Closes a robotic mower's sealed chassis and carries its controls, in rain. 20,000 a year.

Datum: under the rear axle, 11 below the ground that the wheels stand on; y rearward, mm; x both sides unless signed.

- Tub rim z 146, corners (72, -318), (112, -282), (112, 82), flange 6 outward, cord seal. Screws 3.9: (56, -326.5), (120.5, -255/-190/-120/-48/48), (84, 90.5). Locating holes 4.15: (120.5, -135), one slotted.
- Shell posts, 16 N together: (62, -240, 160), (92, 34, 190). Shell sockets, diameter 25 at z 172 round the front posts, must stop after 5 mm, at 90 N. Rear sockets, diameter 25 from z 213.5 up round the rear posts, are guided fore and aft.
- Height screw: neck 22 at (0, -135), shoulder z 197.3, knob seat z 207.
- Knob on it: five steps, held by a sprung 5 mm ball at (0, -159, 212); its 8° lug, at the rear on the middle step, from radius 27 outward and z 202 up, must stop at 150° each way.
- Display board, top z 208: screws (42, -36/-3/46). Keys 10: x 0/21, y -30/-13, on a mat 66 x 38 at y -21.5, which seals with a tongue 2.3 wide and 1.4 high, its middle 1.5 inside the mat's edge. Window 72 x 34 at y 18.
- Top z 220: rocker 12.9 x 19.2 at (+57, -16); stop switches M10 (36, 62.5).
- Vent M12: (-88, 6).

One PC-ABS moulding with 3.5 mm walls holds everything and leaves a single joint round the rim. It rises in steps to z 158, 178, 201 and 220, so each control gets its height without thick plastic.

A flat flange presses the cord all round. Two moulded 4 mm dowels place the lid. The 14 screw holes are slots, 4.7 x 5.6: the furthest is 226 mm from the dowels, and 30 °C of warming moves it by about 0.5 mm, while the slot gives 0.85. Across, the slots give only 0.4 mm, and the far row is 241 mm from the dowel in the round hole. There the lid grows by 0.54 mm and the PP-GF30 tub by about 0.29, which uses 0.25 of the 0.4. The 0.15 left is for shrinkage, so the spacing of the two rows is trimmed in the mould after the first samples.

Round each front post stands a ring with an inner radius of 17.5 mm at z 172. That is the socket's 12.5 plus the 5 mm of travel. A slit drains it. Ribs brace the taller rear posts.

The neck runs in a 22.3 mm bore that is raised to z 207 as the knob's seat. Hollow bosses reach down to the display board at z 208. Key holes are 10.8 mm, and the window sits in a recess.

The model, in build123d:

```python
"""Lid. Closes the tub; it carries the console, the knob's bearing, and the shell's posts and stops."""

import math
from build123d import *

CUT = Mode.SUBTRACT
DRAFT = 1.0
SIDES = (1, -1)
PILOT = 3.1
BOSS = 8.4
SMALL_PILOT = 2.3
SMALL_BOSS = 6.4


def tan(degrees):
    return math.tan(math.radians(degrees))


def polar(radius, degrees, x=0.0, y=0.0):
    return x + radius * math.cos(math.radians(degrees)), y + radius * math.sin(math.radians(degrees))


def paired(*spots):
    """Each spot, and its twin across the middle plane."""
    return [(side * x, *rest) for x, *rest in spots for side in (SIDES if x else (1,))]


def whole(half):
    """A symmetric outline from its right half, given from front to rear."""
    return [*half, *((-x, *rest) for x, *rest in reversed(half) if x)]


def oblong(width, length, radius=0.0, x=0.0, y=0.0):
    return [(x + i * width / 2, y + j * length / 2, radius) for i, j in ((1, -1), (1, 1), (-1, 1), (-1, -1))]


def outline(corners, grow=0.0, z=0.0):
    """A closed wire through corners (x, y, radius), grown outward."""
    spots = [Vector(c[0], c[1], z) for c in corners]
    turn = math.copysign(1, sum(a.cross(b).Z for a, b in zip(spots, spots[1:] + spots[:1])))
    runs = []
    for k, corner in enumerate(corners):
        a, b = (spots[k] - spots[k - 1]).normalized(), (spots[(k + 1) % len(spots)] - spots[k]).normalized()
        bend = math.atan2(a.cross(b).Z, a.dot(b))
        spot = spots[k] + Vector(a.Y + b.Y, -a.X - b.X) * (turn * grow / (1 + a.dot(b)))
        if len(corner) > 2 and corner[2]:
            radius = max(corner[2] + grow * math.copysign(1, bend * turn), 0.4)
            leg = radius * math.tan(abs(bend) / 2)
            runs.append((spot - a * leg, spot + (b - a).normalized() * radius * (1 / math.cos(bend / 2) - 1), spot + b * leg))
        else:
            runs.append((spot,))
    edges = []
    for run, following in zip(runs, runs[1:] + runs[:1]):
        if len(run) == 3:
            edges.append(Edge.make_three_point_arc(*run))
        if (following[0] - run[-1]).length > 1e-6:
            edges.append(Edge.make_line(run[-1], following[0]))
    return Wire(edges)


def prism(corners, z0, z1, draft=0.0, grow=0.0):
    """The outline at z0, drawn to z1. It narrows on the way by the draft, or widens if that is negative."""
    if not draft:
        return Solid.extrude(Face(outline(corners, grow, z0)), (0, 0, z1 - z0))
    return Solid.make_loft([outline(corners, grow, z0), outline(corners, grow - abs(z1 - z0) * tan(draft), z1)], ruled=True)


def turned(*corners):
    """A section (radius, z, corner radius) revolved about z."""
    return Solid.revolve(Plane.XZ * Face(outline(corners)), 360, Axis.Z)


def peg(diameter, z0, z1, draft=0.0):
    """A round boss or hole of that diameter at z0, narrowing toward z1."""
    return turned((0, z0), (diameter / 2, z0), (diameter / 2 - abs(z1 - z0) * tan(draft), z1), (0, z1))


def pilot(mouth, end, diameter=PILOT):
    """A cored pilot hole with a lead-in."""
    way = math.copysign(1, end - mouth)
    return turned((0, mouth), (diameter / 2 + 0.5, mouth), (diameter / 2, mouth + 0.7 * way), (diameter / 2 - abs(end - mouth) * tan(0.55), end), (0, end))


def twins(shape):
    return [shape, shape.mirror(Plane.YZ)]


def one(shape):
    solids = shape.solids()
    return solids[0] if len(solids) == 1 else max(solids, key=lambda solid: solid.volume)


CUTTER_Y = -135
POST_SOCKETS = paired((62, -240, 186), (92, 34, 216))
CUP_FLOOR = 2.5
SOCKET_D = 25
BELL_Z = 172
FLOAT = 5
STOP_Y = 72.5
TUB_WALL, LID_WALL = 3.5, 3.5
TUB_PLAN = whole([(72, -318, 16), (112, -282, 22), (112, 82, 14)])
RIM_Z = 146
RIM_OUT = 6
LID_SCREWS = paired((56, -326.5), (120.5, -255), (120.5, -190), (120.5, -120), (120.5, -48), (120.5, 48), (84, 90.5))
LID_DOWELS, DOWEL_D = paired((120.5, CUTTER_Y)), 4  # one in a hole and one in a slot
LID_IN = -TUB_WALL - 0.3  # the lid's wall stands inside the tub's
LIP_PLAY, LID_SLOT = 1, (4.7, 5.6)  # the dowels place the lid; lip and screw slots leave room for shrinkage and warmth
FRONT_DECK, REAR_DECK, TURRET_Z, CONSOLE_Z = 158, 178, 201, 220
REAR_DECK_PLAN = whole([(84, -205, 14), (112, -160, 20), (112, 82, 14)])
TURRET_PLAN = whole([(51, CUTTER_Y - 51, 50), (51, CUTTER_Y + 22, 30), (36, CUTTER_Y + 46, 20), (36, -30)])
CONSOLE_PLAN = whole([(72, -48, 8), (72, 38, 8), (54, 50, 6), (54, 77, 9)])
POST_H, STOP_RING_TOP = 23.5, 177
KEYPAD_PLAN, KEYPAD_TONGUE = oblong(66, 38, 4, y=-21.5), (2.3, 1.4)  # squeezed to 1.8 in the lid's groove
KNOB_BEARING, NECK_D, NECK_SEAT = 207, 22, TURRET_Z - LID_WALL
DETENT_R, DETENT_Z, BALL_D, KNOB_SWING, HEIGHT_STEPS = 24, 212, 5, 150, 5
LUG_ANGLE = 4
KEYS = [(x, y) for y in (-30, -13) for x in (-21, 0, 21)]
KEY_D = 10
LCD_Y = 18
LENS_SIZE = (72, 34, 1.5)
DISPLAY_BOARD_TOP = 208
DISPLAY_BOARD_HOLES = paired((42, -36), (42, -3), (42, 46))
SWITCH_AT, VENT_AT = (57, -16), (-88, 6)  # a 19.2 x 12.9 rocker cut-out and an M12 hole
STOP_SWITCHES = paired((36, STOP_Y - 10))


def sector(inner, outer, start, end, z0, z1):
    edges = [Edge.make_three_point_arc(*((*polar(r, a), z0) for a in (start, (start + end) / 2, end))) for r in (inner, outer)]
    edges += [Edge.make_line((*polar(inner, a), z0), (*polar(outer, a), z0)) for a in (start, end)]
    return Solid.extrude(Face(Wire(edges)), (0, 0, z1 - z0))


def lid_mass(depth):
    steps = [(TUB_PLAN, LID_IN, RIM_Z - depth, FRONT_DECK), (REAR_DECK_PLAN, LID_IN, RIM_Z - depth, REAR_DECK), (TURRET_PLAN, 0, 160, TURRET_Z), (CONSOLE_PLAN, 0, 160, CONSOLE_Z)]
    solids = [prism(plan, z0, z1 - depth, 2, grow - depth + (RIM_Z - z0) * tan(2) * (z0 < 150)) for plan, grow, z0, z1 in steps]
    solids = [solid.fillet(5 - depth, solid.edges().group_by(Axis.Z)[-1]) for solid in solids]
    return one(solids[0].fuse(*solids[1:]))


def stop_ring():
    """The bell of a front socket meets this ring when the shell is bumped. A slit lets water out."""
    x, y, _ = POST_SOCKETS[0]
    foot, top = (SOCKET_D / 2 + FLOAT + (z - BELL_Z) * tan(DRAFT) for z in (FRONT_DECK - 1, STOP_RING_TOP))
    wall = turned((foot, FRONT_DECK - 1), (foot + 2.9, FRONT_DECK - 1), (top + 2.2, STOP_RING_TOP), (top, STOP_RING_TOP))
    return Pos(x, y) * (wall - Rot(0, 0, -45) * prism(oblong(10, 3, 0, top), FRONT_DECK, STOP_RING_TOP, -DRAFT))


def shell_guide():
    """A rear socket slides along this wall, so the shell swings about the middle between the two."""
    x, y, z = POST_SOCKETS[2]
    face = x - SOCKET_D / 2 - 0.4
    return prism(oblong(2.2, 18, 0, face - 1.3, y), z + 3.5, REAR_DECK - 1, -0.6).fuse(prism(oblong(9, 2.2, 0, face - 6, y), z - 2, REAR_DECK - 1, -0.6))


def keypad_band(width, z0, z1):
    return prism(KEYPAD_PLAN, z0, z1, grow=width / 2 - 1.5) - prism(KEYPAD_PLAN, z0, z1, grow=-width / 2 - 1.5)


def detent_angles():
    return [-KNOB_SWING + 2 * KNOB_SWING * k / (HEIGHT_STEPS - 1) for k in range(HEIGHT_STEPS)]


knob = Pos(0, CUTTER_Y)
posts = [(x, y, z - CUP_FLOOR - POST_H) for x, y, z in POST_SOCKETS]
under = CONSOLE_Z - LID_WALL
with BuildPart() as lid:
    add([lid_mass(0), prism(TUB_PLAN, RIM_Z, RIM_Z + LID_WALL, grow=RIM_OUT), prism(TUB_PLAN, RIM_Z, RIM_Z - 3, 15, -TUB_WALL - LIP_PLAY)])
    add([Pos(x, y) * peg(BOSS + 2, RIM_Z, RIM_Z + LID_WALL) for x, y in LID_SCREWS + LID_DOWELS])
    add([Pos(x, y, RIM_Z) * turned((0, 0), (DOWEL_D / 2, 0), (DOWEL_D / 2 - 0.05, -3), (DOWEL_D / 2 - 0.8, -4.5), (0, -4.5)) for x, y in LID_DOWELS])
    add(lid_mass(LID_WALL), mode=CUT)
    extras = [Pos(x, y) * turned((0, z), (9.5, z), (9.7, z - 3), (BOSS / 2, z - 3), (BOSS / 2 - 0.2, z - 13), (0, z - 13)) for x, y, z in posts[:2]]
    extras += [Pos(x, y) * peg(BOSS, z, REAR_DECK - 1, -DRAFT) for x, y, z in posts[2:]]
    extras += [Pos(x, y, 0) * prism(oblong(*size), z, REAR_DECK - 1, -DRAFT) for x, y, z in posts[2:] for size in ((18, 2), (2, 18))]
    extras += [knob * peg(NECK_D + 6, KNOB_BEARING, TURRET_Z - 1, -DRAFT), knob * Pos(0, -DETENT_R) * peg(BALL_D + 4, DETENT_Z + 0.8, TURRET_Z - 1, -DRAFT)]
    extras += [knob * sector(26.5, 29, 90 + KNOB_SWING + LUG_ANGLE, 450 - KNOB_SWING - LUG_ANGLE, TURRET_Z - 1, TURRET_Z + 6)]
    extras += [*twins(stop_ring()), *twins(shell_guide())]
    extras += [Pos(x, y) * peg(SMALL_BOSS, DISPLAY_BOARD_TOP, under + 1, -DRAFT) for x, y in DISPLAY_BOARD_HOLES]
    extras += [prism(oblong(210, 2, 0, 0, -224), FRONT_DECK - 9, FRONT_DECK - 2, -DRAFT)] + [prism(oblong(54, 2, 0, x, y), REAR_DECK - 9, REAR_DECK - 2, -DRAFT) for x, y in paired((78, -135), (78, -100), (78, -65))]
    add(extras)
    holes = [prism(oblong(*LID_SLOT, LID_SLOT[0] / 2 - 0.1, x, y), RIM_Z - 1, RIM_Z + 4) for x, y in LID_SCREWS] + [Pos(x, y) * pilot(z, z - 11) for x, y, z in posts]
    holes += [knob * turned((0, 195), (NECK_D / 2 + 0.9, 195), (NECK_D / 2 + 0.9, NECK_SEAT), (NECK_D / 2 + 0.15, NECK_SEAT + 1.5), (NECK_D / 2 + 0.15, 210), (0, 210)), knob * Pos(0, -DETENT_R) * peg(BALL_D + 0.3, TURRET_Z - 0.5, 215)]
    holes += [knob * Rot(0, 0, turn) * prism(oblong(1.6, 7, 0, 0, 39), TURRET_Z - 0.6, TURRET_Z + 1) for turn in detent_angles()]
    holes += [Pos(x, y) * pilot(DISPLAY_BOARD_TOP, under, SMALL_PILOT) for x, y in DISPLAY_BOARD_HOLES] + [Pos(x, y) * peg(KEY_D + 0.8, under - 1, CONSOLE_Z + 1) for x, y in KEYS]
    holes += [prism(oblong(*LENS_SIZE[:2], 3, y=LCD_Y), CONSOLE_Z - LENS_SIZE[2], CONSOLE_Z + 1, grow=0.15), prism(oblong(*LENS_SIZE[:2], 6, y=LCD_Y), under - 1, CONSOLE_Z, grow=-5)]
    holes += [keypad_band(KEYPAD_TONGUE[0] - 0.5, under, under + 2.2), prism(oblong(17, 24, 1, *SWITCH_AT), under, CONSOLE_Z - 2)]
    holes += [prism(oblong(12.9, 19.2, 0, *SWITCH_AT), under - 1, CONSOLE_Z + 1)]
    holes += [Pos(*VENT_AT) * peg(12.2, REAR_DECK - 4, REAR_DECK + 1)] + [Pos(x, y) * peg(10.2, under - 1, CONSOLE_Z + 1) for x, y in STOP_SWITCHES]
    add(holes, mode=CUT)

result = lid.part
```
